Cover for a battery and electronics box on a low vehicle.

- Datum: the middle of the box's underside; y runs back toward the hinges.
- The box is 584 mm wide and 246 mm long. Its side walls are level at 102.5 mm high from the back to y = -84, then fall at 48° toward the front.
- The front wall is 41.5 mm high, but 62.5 mm over its middle 270 mm, where the controls sit.
- Two stainless hinges at the back, 163 mm either side of the middle. The lid opens 110°.
- Two latches on the front wall, 204 mm either side, each pulling down with up to 200 N.
- The machine being carried passes 141 mm above the datum.
- Dust and coolant drips from above; frequent handling.
- 200 a year.

Drips must run off outside the box, so the lid overlaps its side walls. It is 590 mm wide with 12 mm lips, which leaves 1.5 mm between lip and wall on each side. The lips also stiffen the sheet between hinges and latches.

One blank of 1.5 mm 304 makes the whole lid but for a drip strip. It needs no paint to chip, and the hinges and catches weld straight on. Two creases carry the top down the 48° slope and into an upright front strip, which ends 0.5 mm above the front wall. A notch 271 mm wide clears the raised control panel by 0.5 mm at each side.

A bare notch lets coolant in. The slope's cut edge ends at y = -120.7, behind the panel's back face at y = -121.5, and leaves a 2 mm slot along the panel's top, so what runs down the slope would drip onto the backs of the controls. A drip strip covers the slot: 1.5 mm 304, folded by 40° and 291 mm wide, which is 10 mm past the notch at each side. It is welded on after the creases are folded, watertight along its upper edge and both ends. Its lip falls 8° forward, clears the panel's top by 1.3 mm and sheds the coolant at y = -128, 5 mm ahead of the panel. The lip's corners are rounded, since hands will lift the lid by it.

The main switch's rocker stands out 6 mm, 1 mm beyond the lip's edge, so the designer of the controls is asked to give it a clear rubber boot. The charge socket stands out further, but has a screw cap.

The side lips are folded first, then the creases. A lip running through the crease would buckle, so it is split there, set back 3 mm and mitred by half the bend angle.

The top lies at 104 mm, well under the load. The sheet is too large to tumble, so its cut edges are brushed.

The model, in OpenSCAD:

```openscad
// Lid.

$fn = 96;
eps = 0.01;

SHEET = 1.5;
SHEET_R = 1.5;
BOX_L = 246;
BOX_H = 104;
BOX_FRONT_H = 41.5;
FASCIA_W = 270;
FASCIA_NOTCH = 3.5;
LID_W = 590;
LID_LIP = 12;
LID_SEAM = 0.5;
SLOPE_RUN = 38;
SLOPE_ANGLE = 48;
SLOPE_FOOT = BOX_H - SLOPE_RUN * tan(SLOPE_ANGLE);
SLOPE_L = SLOPE_RUN / cos(SLOPE_ANGLE);
LIP_SETBACK = 3;  // from a crease to the start of the side lip
// the strip over the control panel; both legs run from the bend's corner
DRIP_W = 291;
DRIP_FLANGE = 10;
DRIP_LIP = 7;
DRIP_ANGLE = 40;
DRIP_CORNER = 3;
DRIP_SUNK = 0.05;  // drawn this far into the slope, since the weld makes them one

BEND = SHEET_R + SHEET;
BEND_STEPS = 24;
LIP_MITRE = (LID_LIP - BEND) * tan(SLOPE_ANGLE / 2);

half = SHEET / 2;
front = -BOX_L / 2 + half;
top = BOX_H - half;
crease = -BOX_L / 2 + SLOPE_RUN + half * tan(SLOPE_ANGLE / 2);
foot = top - (crease - front) * tan(SLOPE_ANGLE);

function unit(v) = v / norm(v);
function left(v) = [-v.y, v.x];

// The line at distance d to the left of a polyline whose corners are rounded to radius r
function rail(p, d, r) = let (n = len(p) - 1) [
    p[0] + d * left(unit(p[1] - p[0])),
    for (i = [1 : n - 1])
        let (
            a = unit(p[i] - p[i - 1]),
            b = unit(p[i + 1] - p[i]),
            turn = atan2(cross(a, b), a * b),
            s = sign(turn),
            centre = p[i] - a * r * tan(abs(turn) / 2) + s * r * left(a)
        )
        for (k = [0 : BEND_STEPS])
            let (h = atan2(a.y, a.x) + turn * k / BEND_STEPS)
            centre + (d - s * r) * [-sin(h), cos(h)],
    p[n] + d * left(unit(p[n] - p[n - 1]))
];

// The section of a bent sheet whose middle line runs through the corners
module bent(corners, t = SHEET, r = SHEET_R) {
    far_side = rail(corners, -t / 2, r + t / 2);
    polygon(concat(
        rail(corners, t / 2, r + t / 2),
        [for (i = [len(far_side) - 1 : -1 : 0]) far_side[i]]
    ));
}

// A bent strip, width along x, whose middle line runs through (y, z) corners.
module folded(corners, width) {
    rotate([90, 0, 90])
        linear_extrude(width, center = true)
            bent(corners);
}

// The slope's outside, y up the slope from its foot
module on_slope() {
    translate([0, -BOX_L / 2, SLOPE_FOOT]) rotate([SLOPE_ANGLE, 0, 0]) children();
}

// The top's outside, y back from the crease
module on_top() {
    translate([0, -BOX_L / 2 + SLOPE_RUN, BOX_H]) children();
}

// The bends and lips along both sides of a face, with a mitre at each end
module side_lips(start, end, mitre_start, mitre_end) {
    for (m = [0, 1]) mirror([m, 0, 0])
        intersection() {
            translate([0, end + eps, 0]) rotate([90, 0, 0])
                linear_extrude(end - start + 2 * eps)
                    bent([
                        [LID_W / 2 - BEND - eps, -half],
                        [LID_W / 2 - half, -half],
                        [LID_W / 2 - half, -LID_LIP - eps]
                    ]);
            translate([LID_W / 2 - 2 * BEND, 0, 0]) rotate([90, 0, 90])
                linear_extrude(2 * BEND + eps)
                    polygon([
                        [start, eps],
                        [start, -BEND],
                        [start + mitre_start, -LID_LIP],
                        [end - mitre_end, -LID_LIP],
                        [end, -BEND],
                        [end, eps]
                    ]);
        }
}

// The drip strip, in the slope's coordinates; its bend lies at the notch's upper edge
module drip() {
    seat = half - DRIP_SUNK;
    difference() {
        folded([
            [FASCIA_NOTCH + DRIP_FLANGE, seat],
            [FASCIA_NOTCH, seat],
            [FASCIA_NOTCH - DRIP_LIP * cos(DRIP_ANGLE), seat + DRIP_LIP * sin(DRIP_ANGLE)]
        ], DRIP_W);
        // rounded corners of the lip
        translate([0, FASCIA_NOTCH, seat]) rotate([-DRIP_ANGLE, 0, 0])
            for (m = [0, 1]) mirror([m, 0, 0])
                translate([DRIP_W / 2 - DRIP_CORNER, DRIP_CORNER - DRIP_LIP, 0])
                    linear_extrude(2 * SHEET, center = true)
                        difference() {
                            translate([0, -DRIP_CORNER - eps]) square(DRIP_CORNER + eps);
                            circle(DRIP_CORNER);
                        }
    }
}

module lid() {
    difference() {
        union() {
            folded([
                [BOX_L / 2, top],
                [crease, top],
                [front, foot],
                [front, BOX_FRONT_H + LID_SEAM]
            ], LID_W - 2 * BEND);
            on_top() side_lips(LIP_SETBACK, BOX_L - SLOPE_RUN, LIP_MITRE, 0);
            on_slope() side_lips(LIP_SETBACK, SLOPE_L - LIP_SETBACK, 0, LIP_MITRE);
        }
        on_slope()
            translate([-FASCIA_W / 2 - LID_SEAM, FASCIA_NOTCH - SLOPE_FOOT, -SLOPE_FOOT / 2])
                cube([FASCIA_W + 2 * LID_SEAM, SLOPE_FOOT, SLOPE_FOOT]);
    }
    on_slope() drip();  // welded watertight along its upper edge and both ends
}

lid();
```
